Please design the front right arm of a folding quadcopter; 200,000 a year. Origin on the hinge axis, x toward the motor, z up, mm.

- Hinge post: 5.2 across at its top, 0.6 degree taper, between a shelf at z 1.0 and ribs at z 11.6.
- Open stop: a wall at y -5.53, x 3.6 to 9. The arm folds 123 degrees toward +y, until a body corner meets it at x 43, y 6.6. Stay below z 13.7.
- Motor: axis x 76, seat z 4.1, base 16.4 across, four M1.6 holes on a 9 square, 6.0 spigot, 19 bell starting 4.3 above the seat. It needs cooling air.
- Three 0.9 leads with a 5.4 x 3.6 plug leave at the hinge's +y side.
- Cover below, seam z 2.5, with 3.35 sockets for 1.4 screws at x 27.1 and 57.
- Sprung plunger, 2.8 across, at (5.7, -1.3); spring's upper end z 6.8.

Load: 6.5 N upward at the motor.

The knock gives 6.5 N x 76 mm = 0.49 N m at the hinge. I use a channel that is open below, 13.4 mm wide at the seam and up to z 13, with walls of about 1 mm; the screwed cover closes it. At the hinge it steps down to z 11.5, 0.1 mm under the ribs.

It is moulded in ABS, which is tough and lets hinge, spring pocket and motor cup come out as one piece. The sleeve's bore follows the post's taper with 0.2 mm of play.

The ring round the sleeve is open on the +y side, so the leads can sweep as the arm folds. A 1.15 mm web from the spring's housing to the first screw boss stiffens the neck.

The motor cup is 3.7 mm deep with a 1.2 mm floor, and its rim stays 0.6 mm below the bell. A slot 4 mm wide runs out from the spigot's bore and passes the plug; windows in the floor let the air through.

The model, in build123d:

```python
"""Front right arm."""

import functools
import math
from collections import namedtuple
from build123d import *

WALL = 1.0
DRAFT = math.tan(math.radians(0.6))
PILOT = 1.1
BOSS = 3.2
FLOOR_Z = 4.0
ROOF_Z = 25.0
Arm = namedtuple("Arm", "pivot z heading length fold cup_top top top_wall foot crest neck_top neck_foot neck_crest neck_wall step skew")
FRONT = Arm((24.3, -17.8), ROOF_Z, -37.0, 76.0, 123, 7.8, 13.0, 1.0, 6.7, 5.7, 11.5, 5.5, 4.9, 1.1, 18.6, 0.46)
REAR = Arm((23.6, 38.2), FLOOR_Z, 23.5, 63.5, -110, 9.3, 9.4, 1.1, 4.9, 4.6, 7.8, 4.6, 4.45, 1.55, 15.4, -0.63)
ARM_SEAM = 2.5
ROOT_Z = 1.15
RING_R = 6.0
JOURNAL = 5.2
JOURNAL_PLAY = 0.2
SLEEVE = 7.6
WIRE_GATE = (4.3, 205)  # the ring's wall is open from so far along the arm round to this angle
COVER_COLLAR = 3.5
CUP_R, CUP_DEPTH, CUP_FLOOR = 10.4, 3.7, 1.2
PLUG_WAY = (9.0, 4.0)  # a slot from the middle of the motor's seat, which passes the plug on its leads
DETENT = (5.7, 1.3)
PLUNGER_PLAY = 0.1
PLUNGER_COLLAR = (2.8, 2.8)
SPRING_Z = (3.6, 6.8)
GATE_ROOM = 0.25  # in the pocket's floor, for the mark of the gate on the plunger's pilot
TUBE_D = 6.0
MOTOR_HOLES, MOTOR_SCREW = 9.0, 1.6  # the usual 9 x 9 pattern, tapped M1.6


def oblong(half_width, front, back, r=0.0, x=0.0):
    return [(x - half_width, front, r), (x + half_width, front, r), (x + half_width, back, r), (x - half_width, back, r)]


def inset(points, by):
    """An anticlockwise outline with each side moved inward."""
    moved = []
    for a, b, c in zip([points[-1], *points], points, [*points[1:], points[0]]):
        m, n = (Vector(p[1] - q[1], q[0] - p[0]).normalized() for p, q in ((a, b), (b, c)))
        shift = (m + n) * (by / (1 + m.dot(n)))
        radius = b[2] if len(b) > 2 else 0
        moved.append((b[0] + shift.X, b[1] + shift.Y, radius and max(radius - math.copysign(1, m.cross(n).Z) * by, 0.3)))
    return moved


def sketch(points, z=0.0, plane=Plane.XY):
    """The face inside an outline, with its corners rounded, at z above the plane."""
    corners = []
    for a, b, c in zip([points[-1], *points], points, [*points[1:], points[0]]):
        at, back, on = Vector(*b[:2]), Vector(*a[:2]) - Vector(*b[:2]), Vector(*c[:2]) - Vector(*b[:2])
        half = math.radians(back.get_angle(on)) / 2
        if len(b) < 3 or not b[2] or half > 1.569:
            corners.append([at])
            continue
        run = min(b[2] / math.tan(half), 0.47 * back.length, 0.47 * on.length)
        sag = run * math.tan(half) * (1 / math.sin(half) - 1)
        corners.append([at + back.normalized() * run, at + (back.normalized() + on.normalized()).normalized() * sag, at + on.normalized() * run])
    edges = []
    for this, following in zip(corners, [*corners[1:], corners[0]]):
        if len(this) == 3:
            edges.append(Edge.make_three_point_arc(*this))
        edges.append(Edge.make_line(this[-1], following[0]))
    return plane.offset(z).location * Face(Wire(edges))


def prism(points, z0, z1, in0=0.0, in1=0.0, mode=Mode.ADD, plane=Plane.XY):
    """The outline raised from z0 to z1, drawn in by in0 at the start and by in1 at the end."""
    if in0 == in1:
        return extrude(sketch(inset(points, in0), z0, plane), z1 - z0, dir=plane.z_dir, mode=mode)
    return loft([sketch(inset(points, in0), z0, plane), sketch(inset(points, in1), z1, plane)], ruled=True, mode=mode)


def peg(at, d, root, tip, draft=DRAFT, mode=Mode.ADD, plane=Plane.XY):
    """A boss or cored hole along z, d across at its tip and wider by the draft toward its root."""
    ends = sorted([(root, d / 2 + draft * abs(tip - root)), (tip, d / 2)])
    base = Plane(plane.from_local_coords((*at, ends[0][0])), plane.x_dir, plane.z_dir)
    height = abs(tip - root)
    return add(Solid.make_cone(ends[0][1], ends[1][1], height, base) if draft else Solid.make_cylinder(d / 2, height, base), mode=mode)


def bore(at, d, z0, z1, plane=Plane.XY):
    return peg(at, d, z0, z1, 0, Mode.SUBTRACT, plane)


def rib(a, b, root, tip, thickness=WALL):
    """A drafted rib from a to b."""
    across = (Vector(*b) - Vector(*a)).normalized().cross(Vector(0, 0, -1)) * (thickness / 2)
    corners = [tuple(p)[:2] for p in (Vector(*a) - across, Vector(*b) - across, Vector(*b) + across, Vector(*a) + across)]
    return prism(corners, root, tip, -DRAFT * abs(tip - root), 0)


def detent_at(arm):
    """Where the plunger stands in a right arm"""
    return DETENT[0], -math.copysign(DETENT[1], arm.fold)


def shank(arm, foot, start, end, skew):
    """A limb's outline from its slanted root to its end."""
    return [(start - skew * foot, -foot), (end, -foot), (end, foot), (start + skew * foot, foot)]


@functools.cache
def arm_body(arm, wall=0.0):
    """The arm above its seam as one solid, or the room that lies a wall inside it."""
    with BuildPart() as beam:
        root = arm.step + 1.6 * wall
        loft([sketch(shank(arm, arm.foot - 1.1 * wall, root, arm.length, arm.skew), ARM_SEAM), sketch(shank(arm, arm.crest - wall, root + 0.6, arm.length, arm.skew), arm.top - wall * arm.top_wall)], ruled=True)
        if not wall:
            chamfer(beam.faces().sort_by(Axis.Z)[-1].edges().sort_by(Axis.X)[0], 1.0)
            fillet([e for e in beam.faces().sort_by(Axis.Z)[-1].edges() if e.length > 20], 0.6)
        peg((arm.length, 0), 2 * (CUP_R - 0.3 + 1.05 * wall), arm.top + 1, arm.cup_top - 0.4 * wall, 0.38, Mode.SUBTRACT)  # room for the bell
        peg((arm.length, 0), 2 * (CUP_R - 0.3 - 0.7 * (not wall)) + 0.7 * wall, arm.top, ARM_SEAM, mode=Mode.SUBTRACT)
    with BuildPart() as body:
        add(beam.part)
        loft([sketch(shank(arm, arm.neck_foot - wall * arm.neck_wall, 0, arm.step + 7, 0), ARM_SEAM), sketch(shank(arm, arm.neck_crest - wall * arm.neck_wall, 0.1, arm.step + 6.9, 0), arm.neck_top - wall)], ruled=True)
        peg((0, 0), 2 * (RING_R - 0.15 - wall), ARM_SEAM, arm.neck_top - wall, 0.15 / (arm.neck_top - ARM_SEAM))
        if not wall:
            peg((arm.length, 0), 2 * CUP_R - 0.3, ARM_SEAM, arm.cup_top, 0.15 / (arm.cup_top - ARM_SEAM))
    return body.part


def cover_screws(arm):
    return [(arm.step + 8.5, 0), (arm.length - 19, 0)]


def motor_holes(x=0.0):
    return [(x + a * MOTOR_HOLES / 2, b * MOTOR_HOLES / 2) for a in (1, -1) for b in (1, -1)]


def wire_gate(arm):
    """Under its lid the ring is open wherever the leads sweep, so that they only wind on and off the sleeve as the arm folds"""
    (start, end), far, hand = WIRE_GATE, RING_R + 2, int(math.copysign(1, arm.fold))
    outline = [(x, hand * y) for x, y in ((0, 0), (start, start / 2), (start, far), (-far, far), (-far, -far * math.tan(math.radians(end))))][::hand]
    with BuildPart() as gate:
        prism(outline, ARM_SEAM, arm.neck_top - WALL, 0, DRAFT * (arm.neck_top - WALL - ARM_SEAM))
    return gate.part


def gusset(arm):
    """A web from the detent's housing through the neck to the first boss, through which the undercover shares the bending"""
    x, foot, root = cover_screws(arm)[0][0], COVER_COLLAR + 0.2, DETENT[0] + PLUNGER_COLLAR[0] / 2 + 0.2
    with BuildPart() as web:
        rib((root, 0), (x + 9, 0), arm.top, ARM_SEAM, 1.15)
        prism([(root, arm.neck_top - 0.5), (root, ARM_SEAM + 0.1), (x - 7, ARM_SEAM + 0.1), (x - 3, foot), (x + 3, foot), (x + 9, arm.top - 0.5), (arm.step + 2, arm.top - 0.5), (arm.step + 1, arm.neck_top - 0.5)],
              -2, 2, mode=Mode.INTERSECT, plane=Plane.XZ)
    return web.part


@functools.cache
def right_arm(arm):
    seat = arm.cup_top - CUP_DEPTH
    with BuildPart() as part:
        add(arm_body(arm))
        add(arm_body(arm, WALL), mode=Mode.SUBTRACT)
        peg((arm.length, 0), 2 * (CUP_R - 1.25), arm.cup_top, seat, 0.02, Mode.SUBTRACT)
        if arm is REAR:  # the mark near the rear motor
            mark = oblong(2.6, -2.4, 2.4, 0.5, arm.length - 15)
            extrude(sketch(mark, arm.top) - sketch(inset(mark, 0.4), arm.top), 0.15, dir=(0, 0, -1), mode=Mode.SUBTRACT)
            peg((arm.length - 14.4, 0), 0.6, arm.top, arm.top - 0.15, mode=Mode.SUBTRACT)
        # all that follows is inside
        bore((arm.length, 0), 2 * (CUP_R - WALL - 0.05), ARM_SEAM, seat - CUP_FLOOR)
        prism(oblong(2, -arm.foot + 1.3, arm.foot - 1.3, 0, arm.length - CUP_R + 0.5), ARM_SEAM, seat - CUP_FLOOR, mode=Mode.SUBTRACT)
        for at in motor_holes(arm.length):
            bore(at, MOTOR_SCREW + 0.2, ARM_SEAM, seat)
        bore((arm.length, 0), TUBE_D + 0.1, ARM_SEAM, seat)
        with BuildSketch(Plane.XY.offset(seat)):  # the motor's cooling air goes down through these, and the phase wires through the inner one
            with Locations((arm.length, 0)), PolarLocations(6.7, 4):
                RectangleRounded(4.6, 3.6, 0.6)
            with Locations((arm.length - PLUG_WAY[0] / 2, 0)):
                RectangleRounded(*PLUG_WAY, 0.6)
        extrude(amount=ARM_SEAM - seat, mode=Mode.SUBTRACT)
        add(wire_gate(arm), mode=Mode.SUBTRACT)
        peg((0, 0), SLEEVE, arm.neck_top - 0.5, ROOT_Z)
        peg((0, 0), JOURNAL + JOURNAL_PLAY, ROOT_Z, arm.neck_top, mode=Mode.SUBTRACT)
        (x, y), (tower, wall) = detent_at(arm), (PLUNGER_COLLAR[0] / 2 + 1.1, arm.neck_crest - 0.3)
        prism([(x + a * tower, b * y / DETENT[1], r) for a, b, r in ((-1, DETENT[1] - tower - 0.4, 0.5), (1, DETENT[1] - tower - 0.4, 2), (1, wall, 0), (-1, wall, 0))][::int(y / DETENT[1])],
              ARM_SEAM, arm.neck_top - 0.5, 0, -DRAFT * (arm.neck_top - ARM_SEAM))  # houses the detent's spring
        peg((x, y), PLUNGER_COLLAR[0] + PLUNGER_PLAY, ARM_SEAM, SPRING_Z[1], mode=Mode.SUBTRACT)
        bore((x, y), PILOT, SPRING_Z[1], max(arm.neck_top - WALL, SPRING_Z[1] + GATE_ROOM))
        add(gusset(arm))
        if arm is FRONT:  # ties the tall outer boss to the side that the wires leave free
            rib(cover_screws(arm)[1], (cover_screws(arm)[1][0], 0.5 - arm.crest), arm.top - 0.5, arm.top - 5)
        for at in cover_screws(arm):
            peg(at, BOSS, arm.top - 0.5, ARM_SEAM - 0.3)
            bore(at, PILOT, ARM_SEAM - 0.3, ARM_SEAM + 4.6)
    return part.part


result = right_arm(FRONT)
```
